- Loose shelf behind a cabinet door, for 10 kg of household things.
- The two uprights beside it have faces 395 mm apart.
- It rests on four steel pins, 5 mm thick and reaching 9 mm out of those faces. Each has a collar 9 mm across and 1 mm thick against the upright.
- Pins stand 37 and 338 mm behind the uprights' front edges.
- A face frame closes the space at the front edges, a back sheet 375 mm behind them.
- It is lifted in by hand and may be moved to another height.
- Two per cabinet, 800 a year; heated room.

A plain rectangle does this job: MDF, sawn and painted, with no holes. The length is 391.5 mm. Between the pin collars there are 393 mm, so the shelf has 1.5 mm of play and still lies on every pin when pushed to one side.

The depth of 371 mm leaves 2 mm at front and back when it is centred, enough for paint and for fingers that don't place it exactly.

At 15 mm thick, 100 N in the middle bends it by 100 x 391.5³/(48 x 2,500 x 104,300) ≈ 0.5 mm, so neither a thicker board nor a stiffening lip is needed.

The part in FreeCAD (millimetres):

```python
"""Bay shelf. Y runs back from its own front edge, 2 mm behind the uprights' front edges when it is centred."""

import FreeCAD as App
import Part
from FreeCAD import Vector

DEPTH = 450
FRAME = 18
BOARD = 15
FRAME_Y = 45
CARCASS_Y = FRAME_Y + FRAME
BACK_Y = DEPTH - 12  # top and base run on past the back and its screw heads
CARCASS_D = BACK_Y - CARCASS_Y
SIDE_X, PARTITION_X = 710, 300
BAY_SHELF_L, BAY_SHELF_D = SIDE_X - PARTITION_X - BOARD - 3.5, CARCASS_D - 4

shelf = Part.makeBox(BAY_SHELF_L, BAY_SHELF_D, BOARD, Vector(-BAY_SHELF_L / 2, 0, 0))

result = shelf
Part.show(result)
```
